On a folding drone arm, a small rocker hooks over a wall on the body and holds the arm up without rattle. Design the rocker.

Datum: its pivot, a 3 mm pin across the arm; x outboard, z up. The arm rises 9°; slot, spring and the arm's top are measured along the arm and square to it.
- It lies in a slot in the arm, 8.3 mm wide, whose floor is 3.5 mm below the pin and whose outboard end is 6.5 mm from it.
- The wall is 5 mm thick. Its outboard face is at x −9.7, and its top is level with the pin. The raised arm stops against that face.
- A compression spring, 5.5 mm across and 9 mm long when fitted, stands on the arm: 16 mm outboard along it, foot 3 mm above the pin. It pushes with about 6.5 N.
- Outboard of the slot the arm's top lies 3.8 mm above the pin.
- A thumb releases it within 12° of travel. It clicks shut by itself.
- The arm's weight pulls on it with about 105 N, more in a hard landing.
- Must take up wear. Dirt and water.
- 240 a year.

A small hook with a high local load wants a strong alloy, so I mill it from 7075 and anodise it against wear. It is a flat profile 8 mm wide, which slides in the slot with 0.3 mm to spare and whose outline can be cut from one side.

The hook reaches 2.6 mm down behind the wall. Its holding face slopes 7°, so the spring wedges it and keeps the arm tight against the wall. It can't lift the arm there: 6.5 N at 16 mm from the pin press the hook down with 7.1 N at 14.7 mm, and even without friction the wedge turns that into only 7.1 / tan 7° = 58 N, against the arm's 105 N. So the arm is pushed home by hand, and the hook follows. Friction above tan 7° = 0.12 keeps the pull from lifting it. The throat over the wall is cut higher than the wall's top, so the hook can sink deeper as the faces wear.

The hook's nose is a ramp that rides over the wall when the arm swings up. On the other side a tail reaches 26 mm from the pin for the thumb, and its underside meets the arm's top at 12°, which ends the travel. A 6 mm pocket under the tail keeps the spring in place.

The model, in FreeCAD:

```python
"""Latch. A rocker in the arm: the thumb presses its tail, its hook's ramp lets it click over the wall, and its spring wedges it there.

x runs outboard along the raised arm and z square to it, so the model is tilted 9 degrees from the brief's datum. The pin is at x 7, z 11; the arm's own hinge is 9.5 under the origin."""

import math
import FreeCAD as App
import Part
from FreeCAD import Vector

RISE = 9
PIVOT_DROP = 9.5
SLEEVE_R = 14.8
DOWEL_CLEAR = 3.1
STOP = 6
WEB_T = 5
LATCH_X, LATCH_Z, LATCH_W, LATCH_HUB, LATCH_TAIL, LATCH_TOP, LATCH_LIFT = 7, 11, 8, 3.3, 33, 24.5, 12
CATCH_Z = 21.3
CATCH_DEPTH = 2.6
HOOK_WEDGE, HOOK_THROAT, HOOK_TOP, LATCH_TOE = 7, 2.5, 6.5, 8.2  # the hook's face is a self-locking wedge that keeps the arm on its stop, and can sink 1 further as it wears
SPRING_X = 23
SPRING_Z = 14
SPRING_L = 9
SPRING_SEAT_D = 6


def sin(angle):
    return math.sin(math.radians(angle))


def cos(angle):
    return math.cos(math.radians(angle))


def tan(angle):
    return math.tan(math.radians(angle))


def on_arm(x, z):
    """A point given level from the arm's own hinge, in the raised arm's x and z."""
    return x * cos(RISE) + z * sin(RISE), z * cos(RISE) - x * sin(RISE) - PIVOT_DROP


edge, tip = -STOP - WEB_T, CATCH_Z - CATCH_DEPTH
tail_z = LATCH_Z + (SLEEVE_R - LATCH_Z + (LATCH_TAIL - LATCH_X) * sin(LATCH_LIFT)) / cos(LATCH_LIFT)
flank, belly, point = LATCH_X + LATCH_HUB, LATCH_Z - LATCH_HUB, edge - CATCH_DEPTH * tan(HOOK_WEDGE)
hook = [on_arm(edge - 3, CATCH_Z + HOOK_TOP), on_arm(edge - 5.5, CATCH_Z + 2), on_arm(point - 1, tip), on_arm(point, tip)]
throat = [on_arm(x, CATCH_Z + HOOK_THROAT) for x in (edge + HOOK_THROAT * tan(HOOK_WEDGE), 0.6 - STOP)]

side = [(-2, LATCH_TOE), (2, LATCH_TOE), (LATCH_X - 2, belly), (flank, belly), (flank, 17), (LATCH_TAIL, tail_z), (LATCH_TAIL, LATCH_TOP), (14, LATCH_TOP), *hook, *throat]
outline = Part.makePolygon([Vector(x, -LATCH_W / 2, z) for x, z in side + side[:1]])
latch = Part.Face(outline).extrude(Vector(0, LATCH_W, 0))
for (x, z), radius in (((flank, belly), LATCH_HUB), ((flank, 17), 1.3), ((LATCH_TAIL, LATCH_TOP), 1.5), ((14, LATCH_TOP), 12), (throat[0], 1.3), (throat[1], 1.3)):
    corner = [e for e in latch.Edges if e.CenterOfMass.distanceToPoint(Vector(x, 0, z)) < 0.001]
    latch = latch.makeFillet(radius, corner)

pin_hole = Part.makeCylinder(DOWEL_CLEAR / 2, LATCH_W, Vector(LATCH_X, -LATCH_W / 2, LATCH_Z), Vector(0, 1, 0))
spring_seat = Part.makeCylinder(SPRING_SEAT_D / 2, SPRING_L, Vector(SPRING_X, 0, SPRING_Z))
latch = latch.cut(pin_hole).cut(spring_seat)

result = latch
Part.show(result)
```
